This part ties a valve's stem to the coupling block of a linear actuator. Datum: the block's flat underside and its axis.

- Stem: M16 x 1.5, entering from below. At least 22 mm of thread must engage when its tip is 1 mm below the datum.
- Above the datum: a recess 37 mm across and 5 mm deep. Its ceiling has a 27 mm opening in the middle.
- Below the datum: a 5 mm steel plate with a 27 mm hole, screwed up against the block. It must grip the part without play.
- Load: 25 kN, push and pull, along the axis.
- The stem may stand up to 0.4 mm off the axis.
- Room below the plate: 34 mm across, between screw heads, and down to 30 mm under the datum.
- Damp surroundings; 1,500 a year.

A flange caught between block and plate carries the load both ways, so the part is a simple turned piece with a thread right through. Free-cutting steel suits the turning and tapping; zinc plating protects it from damp.

The flange is 36 mm across. Round the 27 mm openings it bears on about 390 mm² on either side, so 25 kN gives 64 MPa. It is 5.1 mm thick in a 5 mm recess: the extra 0.1 mm lets the plate clamp it hard. In shear at the 26 mm body it sees 60 MPa.

The body reaches 25 mm below the datum, which makes 30 mm of thread in all. A stem tip 24 mm up the bore meets the need. The 26 mm diameter leaves a 5 mm wall round the thread.

Flange and body both have 0.5 mm of room all round, so the part can settle on the stem's line before it is clamped.

The model, in build123d:

```python
"""Stem insert."""

import math
from build123d import *

def stepped(start, *steps, edge=0.5, bore=False):
    """The (r, z) line of a turned shaft or bore. A step is (diameter, where it ends), with its lower and upper chamfer if they aren't edge."""
    line, low, way = [], start, -1 if bore else 1
    for k, (d, high, *own) in enumerate(steps):
        rise = [way * (d - steps[j][0]) / 2 if 0 <= j < len(steps) else math.inf for j in (k - 1, k + 1)]
        a, b = (c if step > c + 0.25 or not c else max(step, 0) for c, step in zip(own or (edge, edge), rise))
        line += [(d / 2 - way * a, low), (d / 2, low + a), (d / 2, high - b), (d / 2 - way * b, high)]
        low = high
    return [p for k, p in enumerate(line) if not k or math.dist(p, line[k - 1]) > 1e-6]


INSERT_PINCH = 0.1
INSERT_D = 26
INSERT_L = 25
INSERT_FLANGE = 36
INSERT_T = 5
STEM_M = 16
INSERT_LINE = stepped(-INSERT_L, (INSERT_D, -INSERT_PINCH, 1, 0), (INSERT_FLANGE, INSERT_T))


def section(outside, bore=None):
    """Half the section of a turned piece, in the XZ plane."""
    bore = list(bore or [])
    if not bore or not bore[-1][0]:
        bore.append((0, outside[-1][1]))
    if not bore[0][0]:
        bore.insert(0, (0, outside[0][1]))
    with BuildSketch(Plane.XZ) as half:
        Polygon(*outside, *bore[::-1], align=None)
    return half.sketch


with BuildPart() as insert:
    revolve(section(INSERT_LINE), Axis.Z)
    Hole(STEM_M / 2)

result = insert.part
```
